Two side members, 72 mm apart inside, form a robot's column round two air muscles.

Datum: lift shaft's axis; x down, y across.
- Foot at x 545: three M8 at y 0, ±42.
- Bearing housing: spigot 62; four M5 on circle 73, the first at 45° from x.
- Brake or stop plate, inside: eight M5 on circle 112, the first at 22.5° from x; 6 mm dowels on 116 at ±45°. Driver access at x 11, y ±56.
- Muscles at y ±40, mid-gap, swell to 76 across from x 190 to 480.
- Tie plates: M5 at x 32, 61, 90 on edges y ±72.
- Webs: M5 at x 145, 215, 300, 372, 443, y ±28.
- Shell ribs, outside: M5 at x 121, 265, y ±27.
- Outside: M4 at x 397, 453; M3 for a board (112 × 32 about x 195) and a valve (x 190, 220).
- Lines cross near x 115, 310, 500. On one side, lines run on from x 115 within the plate's thickness to the end of the hollow lift shaft.
- Load: muscles 6,000 N each; end stop about 400 N m in plane.
- 20 a year.

The muscles squeeze the plate lengthwise and the end stop bends it in its own plane, so a flat plate on edge is right. I rout it from 12 mm 6061-T6.

The head is 144 mm wide to hold the brake's circle and the ties. The shank narrows to 70 mm, and the foot widens to 108 mm for its three M8 threads.

The swollen muscles would press 2 mm into the inner face. Pockets 4 mm deep, from y 21 outwards, leave about 2 mm of air and keep full thickness in the middle.

Three openings pass hoses and cables: a 20 mm slot that runs on from the bearing hole, and two slots 28 mm wide. The weakest section lies at the middle slot, beside the web screws at x 300. There the modulus is about 4,800 mm³, so one plate alone sees 400,000 / 4,800 = 83 MPa, plus about 19 MPa from the muscles. The alloy yields at about 240.

All holes are symmetrical, so one part serves both sides.

CAD program (CadQuery, mm):

```python
"""Column cheek."""

import cadquery as cq
from math import cos, pi, radians, sin, sqrt, tan

LIFT = 6
SHOULDER_HEIGHT = 840
CHAINS = {
    "12B-1": dict(pitch=19.05, plate=(1.9, 16)),
}
BLOCK_PCD, BLOCK_PILOT = 73, 62
CHEEK_Z, CHEEK_T = 36, 12
JOINT_BRAKES = {
    "lift": dict(pcd=112, bolts=8),
}
TABLE_Z = 275
TABLE_T = 20
MUSCLE_JOINTS = {
    "lift": dict(chain="12B-1", teeth=13, travel=(LIFT - 60, LIFT + 40), near=82, anchor=SHOULDER_HEIGHT - TABLE_Z - TABLE_T),
}
MUSCLES = {
    40: dict(neck=(26, 20), nut=(52, 55), full=80, jam=6),
}
BRAID = 25  # the angle of the fibres in a slack muscle
RIB_Z = (575, 719)
VALVE_HOLES = 56
BOARD_HOLES = (112, 32)
THREAD = {5: 0.8, 8: 1.25}  # ISO coarse
CLEAR = {5: 5.5}


def tap(places, d, depth):
    """Blind tapped holes; the tap drill runs on for three pitches."""
    core, end = (d - THREAD[d]) / 2, -depth - 3 * THREAD[d]
    profile = [(0, 0), (d / 2, 0), (d / 2, -depth), (core, -depth), (core, end), (0, end - core * tan(radians(31)))]
    tool = cq.Workplane("XZ").polyline(profile).close().revolve(360, (0, 0), (0, 1)).val()
    return places.eachpoint(lambda loc: tool.moved(loc), True)


def chain_of(joint):
    return CHAINS[MUSCLE_JOINTS[joint]["chain"]]


def sprocket_r(joint):
    return chain_of(joint)["pitch"] / 2 / sin(pi / MUSCLE_JOINTS[joint]["teeth"])


def feed(joint):
    """Chain that passes for each degree."""
    return chain_of(joint)["pitch"] * MUSCLE_JOINTS[joint]["teeth"] / 360


def stroke(joint):
    low, high = MUSCLE_JOINTS[joint]["travel"]
    return feed(joint) * (high - low)


def swollen(bore, free, shorter):
    """How thick a muscle of that free length grows as it shortens. The frame and the hoses leave it this room."""
    girth = lambda share: sqrt(1 - ((1 - share) * cos(radians(BRAID))) ** 2)
    return MUSCLES[bore]["full"] * girth(shorter / free) / girth(0.25)


def free_length(bore, extended):
    m = MUSCLES[bore]
    return extended - m["jam"] - m["neck"][1] - 2 * m["nut"][1]


def joint_span(joint):
    """From the anchor's face to the head of a slack muscle."""
    return MUSCLE_JOINTS[joint]["anchor"] - MUSCLE_JOINTS[joint]["near"]


STOP_DOWEL_D = 6
GUARD_GAP = 1.5
GUARD_X = {"lift": 11}


def guard_inside(joint):
    """Its radius."""
    return round(sprocket_r(joint) + chain_of(joint)["plate"][1] / 2 + GUARD_GAP, 1)


OUTSIDE = CHEEK_Z + CHEEK_T
CHEEK_L = MUSCLE_JOINTS["lift"]["anchor"]
CHEEK_FEET = (-42, 0, 42)
LIFT_VALVE_X, COLUMN_BOARD_X = 425, 195
RIB_SUNK, RELIEF_X, RELIEF_Y = 7, (190, 480), 21
RELIEF = round(swollen(40, free_length(40, joint_span("lift")), stroke("lift")) / 2 + 2 - CHEEK_Z)
RIB_SCREWS = [(SHOULDER_HEIGHT - z, y) for z in RIB_Z for y in (-27, 27)]
BRAKE_VALVE_X = 205
CHEEK_HALF, CHEEK_HEAD, HEAD_TIE_X = 35, 72, (22, 100)
HEAD_TIE_SCREW_X = (32, 61, 90)
WEB_SCREW_X = (145, 215, 300, 372, 443)
WEB_SCREW_Y = 28


def cheek_relief():
    """Where the lift muscles swell past the cheek's inner face."""
    return (
        cq.Workplane("XY", origin=(0, 0, CHEEK_Z))
        .pushPoints([(sum(RELIEF_X) / 2, side * (RELIEF_Y + 20)) for side in (-1, 1)])
        .rect(RELIEF_X[1] - RELIEF_X[0], 40)
        .extrude(RELIEF)
        .edges("|Z")
        .fillet(9)
    )


side = [(0, CHEEK_HEAD), (HEAD_TIE_X[1], CHEEK_HEAD), (128, CHEEK_HALF), (CHEEK_L - 130, CHEEK_HALF), (CHEEK_L - 20, 54), (CHEEK_L, 54)]
cheek = (
    cq.Workplane("XY", origin=(0, 0, CHEEK_Z))
    .polyline([(x, -y) for x, y in side] + side[::-1])
    .threePointArc((-CHEEK_HEAD, 0), (0, -CHEEK_HEAD))
    .close()
    .extrude(CHEEK_T)
    .edges(cq.selectors.BoxSelector((127, -CHEEK_HALF - 1, CHEEK_Z), (129, CHEEK_HALF + 1, OUTSIDE)))
    .fillet(20)
    .pushPoints([(CHEEK_L - 47, 0)])
    .slot2D(42, 28)
    .cutBlind(CHEEK_T)
    .pushPoints([(325, 0)])
    .slot2D(80, 28)
    .cutBlind(CHEEK_T)
    .pushPoints([(0, 0)])
    .circle(BLOCK_PILOT / 2)
    .cutBlind(CHEEK_T)
    .pushPoints([(135 / 2, 0)])
    .slot2D(135 + 20, 20)
    .cutBlind(CHEEK_T)
)
cheek = cheek.cut(cheek_relief())

cheek = (
    cheek.faces("<Z")
    .workplane(origin=(0, 0, CHEEK_Z))
    .pushPoints(RIB_SCREWS)
    .cboreHole(CLEAR[5], 10.5, RIB_SUNK)
)

brake = JOINT_BRAKES["lift"]
guard_y = guard_inside("lift") + 7
cheek = (
    cheek.faces(">Z")
    .workplane(origin=(0, 0, OUTSIDE))
    .polarArray(BLOCK_PCD / 2, 45, 360, 4)
    .cboreHole(CLEAR[5], 9, 5.5)
    .polarArray(brake["pcd"] / 2, 180 / brake["bolts"], 360, brake["bolts"])
    .cboreHole(CLEAR[5], 9, 5.5)
    .pushPoints([(LIFT_VALVE_X + x, 0) for x in (-VALVE_HOLES / 2, VALVE_HOLES / 2)])
    .hole(4)
    .pushPoints([(COLUMN_BOARD_X + x * BOARD_HOLES[0] / 2, y * BOARD_HOLES[1] / 2) for x in (-1, 1) for y in (-1, 1)])
    .hole(3)
    .pushPoints([(BRAKE_VALVE_X + x, 0) for x in (-15, 15)])
    .hole(3)
    .pushPoints([(58 * cos(radians(a)), 58 * sin(radians(a))) for a in (-45, 45)])
    .hole(STOP_DOWEL_D - 0.02)
    .pushPoints([(GUARD_X["lift"], guard_y), (GUARD_X["lift"], -guard_y)])
    .hole(7)  # the driver's way to the guard
    .pushPoints([(x, y) for x in WEB_SCREW_X for y in (-WEB_SCREW_Y, WEB_SCREW_Y)])
    .hole(5)
)

middle = CHEEK_Z + CHEEK_T / 2
upper_ties = cq.Workplane("ZX", origin=(0, CHEEK_HEAD, middle)).pushPoints([(0, x) for x in HEAD_TIE_SCREW_X])
lower_ties = cq.Workplane("XZ", origin=(0, -CHEEK_HEAD, middle)).pushPoints([(x, 0) for x in HEAD_TIE_SCREW_X])
feet = cq.Workplane("YZ", origin=(CHEEK_L, 0, middle)).pushPoints([(y, 0) for y in CHEEK_FEET])
cheek = cheek.cut(tap(upper_ties, 5, 14)).cut(tap(lower_ties, 5, 14)).cut(tap(feet, 8, 18))

result = cheek
```
